A welded cabinet frame needs a post for each of its two rear corners, 300 a year. Measure from the frame's outer rear corner and from mid height. The post stands between two 2 mm steel plates whose facing sides are 1,796 mm apart, and is welded to both. M6 screws hold a side panel at 22 mm from the rear face, at heights of -785, 0 and 785, and a rear panel at 22 mm from the side face, at -760, 0 and 760. Both panels press an 8 mm wide sponge seal on the post, 5 to 13 mm from the corner. Equipment rails meet an inner face 40 mm from the side face, with 5.5 mm tapping screws 25 mm from the rear face, at any multiple of 25 mm in height from -850 to 850; their lips begin 45 mm from the rear face. When the 300 kg cabinet hangs from two of its four corners, one post carries 1.5 kN. The lifting eye stands in the upper plate, 57 mm from the side face and 56 mm from the rear face. Rooms are dry, but water may drip on the panels.

The post needs three flat faces: two outside for panels and seals, one inside for rails. A channel folded from 2 mm DC01 gives exactly these, and its open side lets the panel nuts be pressed in from within.

Web and legs are 40 mm wide. The bends have an outside radius of 4 mm, so the seals, which begin at 5 mm, lie on flat metal. The inner leg has 69 holes of 4.4 mm at a pitch of 25, which the tapping screws cut into directly; rails can then go at any height. The M6 screws need more thread than 2 mm of sheet offers, so the six panel points are 8.7 mm holes for pressed-in nuts.

At mid height three holes share one section and leave about 183 mm². There 1.5 kN gives 8 MPa of plain tension. The lifting eye pulls about 36 and 42 mm beside the section's centre; if the post alone took this bending, it would add some 66 MPa. Together that is 74 MPa, about half of the 140 MPa at which DC01 may begin to yield. The hole pattern is symmetrical about mid height, so one part turned end for end serves both corners. It is laser cut, folded with a gooseneck punch, and coated with the welded frame.

CAD program (FreeCAD, mm):

```python
"""Rear upright."""

import FreeCAD as App
import Part
from FreeCAD import Vector

SHEET = 2  # thickness
PILOT = 4.4
CLINCH_HOLE = 8.7  # M6 clinch nut
HEIGHT = 1800
POST = 40  # width of web and legs
GRID, GRID_HOLES, GRID_IN = 25, 69, 25  # cabinet frame holes at 25
PANEL_SCREW_IN, PANEL_SCREW_Z = 22, (-785, 0, 785)


def drill(part, d, at, direction):
    """Holes through one sheet, from points on its face along a direction."""
    return part.cut([Part.makeCylinder(d / 2, SHEET, p, direction) for p in at])


def fold(inset, radius):
    """Block set in from the web and both legs, its two upright edges along the web rounded."""
    height = HEIGHT - 2 * SHEET
    block = Part.makeBox(POST - 2 * inset, POST - inset, height, Vector(inset, inset, -height / 2))
    edges = [
        e for e in block.Edges
        if abs(e.CenterOfMass.z) < 1e-6 and abs(e.CenterOfMass.y - inset) < 1e-6
    ]
    return block.makeFillet(radius, edges)


def upright():
    """A channel about its outer corner: web along x, outer leg on x = 0, perforated inner leg on x = POST."""
    t = SHEET
    part = fold(0, 2 * t).cut(fold(t, t))
    grid = [Vector(POST, GRID_IN, GRID * (k - (GRID_HOLES - 1) / 2)) for k in range(GRID_HOLES)]
    part = drill(part, PILOT, grid, Vector(-1, 0, 0))
    return drill(part, CLINCH_HOLE, [Vector(0, PANEL_SCREW_IN, z) for z in PANEL_SCREW_Z], Vector(1, 0, 0))


part = drill(
    upright(),
    CLINCH_HOLE,
    [Vector(PANEL_SCREW_IN, 0, z + GRID * s) for z, s in zip(PANEL_SCREW_Z, (1, 0, -1))],
    Vector(0, 1, 0),
)

result = part
Part.show(result)
```
